An M4 button-head screw in the end of a motor shaft clamps the inner rings of two bearings and the spacer between them. Something has to pass the screw's force to the upper ring, and that is this part.

The bearing is 8 x 19 x 6 mm. Its inner ring and the spacer are clamped over a width that reaches from the 8 mm bore to 11 mm. The outer ring and the seal stand still and must not be touched. The shaft ends 0.3 mm below the ring's face. The screw's head is 7.6 mm across and 2.2 mm high.

Above the ring's face the housing's floor is 4 mm thick, with an opening over the shaft's end, and the motor's leads cross the hollow above it. This part must stay within those 4 mm together with the head, clear of the leads. It spins with the shaft at up to 4,650 rpm, outdoors and in damp air. Quantity: 400 a year.

The screw's head is 7.6 mm across and would drop into the 8 mm bore, so a washer is needed. A standard M4 washer of 9 mm would bear on only 0.5 mm of the ring. I make this one 11 mm across: it matches the spacer on the other side of the ring and stays clear of the seal.

Height decides the thickness. Of the 4 mm available the head takes 2.2 mm, which leaves 1.8 mm. At 1.5 mm the washer is as stiff as the room allows, with 0.3 mm to spare. Because the shaft stops 0.3 mm short, the clamp force goes into the ring and not into the shaft's end.

The bore is 4.2 mm, close on the screw, so the washer sits nearly central as it spins. Stainless 303 turns cleanly and doesn't rust. The part is drilled, turned and parted off the bar in one go.

The part in FreeCAD (millimetres):

```python
"""Shaft washer. Covers the whole face of the upper bearing's inner ring."""

import FreeCAD as App
import Part
from FreeCAD import Vector

SPACER_D = 11
SHAFT_WASHER_T = 1.5
PIVOT_BORE = 4.2

washer = Part.makeCylinder(SPACER_D / 2, SHAFT_WASHER_T)
bore = Part.makeCylinder(PIVOT_BORE / 2, SHAFT_WASHER_T + 2, Vector(0, 0, -1))

result = washer.cut(bore)
Part.show(result)
```
